A hydraulic drawtube operates a chuck through this nut. The nut must turn freely at set-up, to shift the chuck's stroke along the tube, and stay put in service.

Datum: the seat on which it pulls, with "ahead" toward the chuck's face.
- Tube: M60 x 2 male thread, entering from behind; 20 mm of engagement wanted.
- Bar of 45 mm passes through.
- Seat: in a ring bored 70 mm, its edge chamfered to 72; recess above it 78 mm diameter, 5.25 deep.
- Ahead of that, a 66 mm recess, 14.5 deep, its edge chamfered to 68.
- A sprung 5 mm ball presses inward 4.5 mm behind the seat.
- A wrench comes from the front through a 56 mm hole.
- The spindle nose allows 12 mm behind the seat.
- Pull 34.7 kN, once a minute; push half.
- 2,400 a year.

A 77.6 mm flange, 5 mm thick, sits in the 5.25 mm recess with 0.25 mm of end play, so the nut turns by hand but carries load both ways. Its bearing pressure is 34,700 / 658 mm² = 53 MPa, low enough for C45 without hardening.

The thread is 20.5 mm long. It starts in a barrel that reaches 11 mm behind the seat and continues under the flange, which keeps the nut clear of the spindle nose. A 4 mm undercut ends the thread. Ahead of it the bore is 52 mm, for the bar.

Four slots, 9 mm wide and open to the front, take the wrench. Twelve conical dimples around the barrel catch the ball. One click is 2/12 = 0.17 mm along the tube.

Roots at both sides of the flange are R1. The nut is turned from hollow bar, which saves drilling out the core; slots and dimples follow.

CAD program (FreeCAD, mm):

```python
"""Draw nut. Origin: the middle of the flange's rear face, which pulls on the ring."""

import FreeCAD as App
import Part
from FreeCAD import Vector
from math import radians, tan

THROUGH_D = 52
EDGE = 0.5
SHOULDER_R = 1
RING_PLAY = 0.4
NUT_D, NUT_L, BARREL_L = 70, 30, 11  # when shut, the barrel ends 15.75 from the spindle's flange, ahead of the A2-6 nose
FLANGE_D = 78
FLANGE_T = 5
COLLAR_D = 66
DRAW_M = 60
DRAW_L = 20.5
UNDERCUT_D = 60.5
UNDERCUT_W = 4
WRENCH_SLOTS, WRENCH_W, WRENCH_DEPTH = 4, 9, 3.5
DIMPLES, DIMPLE_D, DETENT_Z, DRILL_POINT = 12, 5.5, -4.5, 118  # plain cones, behind the flange
DIMPLE_SINK = DIMPLE_D ** 2 / (4 * NUT_D)  # the barrel falls away by as much, so the ball meets no rim
DIMPLE_DEPTH = DIMPLE_SINK + DIMPLE_D / 2 / tan(radians(DRILL_POINT / 2))


def radial(r, angle, z):
    """A place whose Z points away from the chuck's axis."""
    turn = App.Placement(Vector(0, 0, 0), App.Rotation(Vector(0, 0, 1), angle))
    return turn * App.Placement(Vector(r, 0, z), App.Rotation(Vector(0, 1, 0), 90))


def dimple_places():
    return [radial((NUT_D - RING_PLAY) / 2, i * 360 / DIMPLES, DETENT_Z) for i in range(DIMPLES)]


def circles(shape, z):
    return [e for e in shape.Edges if isinstance(e.Curve, Part.Circle) and abs(e.CenterOfMass.z - z) < 1e-4]


rear, front = -BARREL_L, NUT_L - BARREL_L

collar = Part.makeCylinder((COLLAR_D - RING_PLAY) / 2, front)
flange = Part.makeCylinder((FLANGE_D - RING_PLAY) / 2, FLANGE_T)
barrel = Part.makeCylinder((NUT_D - RING_PLAY) / 2, BARREL_L, Vector(0, 0, rear))
nut = collar.fuse(flange).fuse(barrel).removeSplitter()
shoulders = [min(circles(nut, z), key=lambda e: e.Curve.Radius) for z in (0, FLANGE_T)]
nut = nut.makeFillet(SHOULDER_R, shoulders)

nut = nut.cut(Part.makeCylinder(THROUGH_D / 2, NUT_L, Vector(0, 0, rear)))
nut = nut.cut(Part.makeCylinder(DRAW_M / 2, DRAW_L, Vector(0, 0, rear)))
nut = nut.cut(Part.makeCylinder(UNDERCUT_D / 2, UNDERCUT_W, Vector(0, 0, DRAW_L - BARREL_L)))
nut = nut.makeChamfer(EDGE, circles(nut, rear) + circles(nut, front))

slot = Part.makeBox(COLLAR_D / 2, WRENCH_W, WRENCH_DEPTH,
                    Vector(COLLAR_D / 4, -WRENCH_W / 2, front - WRENCH_DEPTH))
for i in range(WRENCH_SLOTS):
    nut = nut.cut(slot.rotated(Vector(0, 0, 0), Vector(0, 0, 1), i * 360 / WRENCH_SLOTS))

dimple = Part.makeCone(0, DIMPLE_D, 2 * DIMPLE_DEPTH, Vector(0, 0, -DIMPLE_DEPTH))
nut = nut.cut([dimple.transformed(place.toMatrix()) for place in dimple_places()])

result = nut
Part.show(result)
```
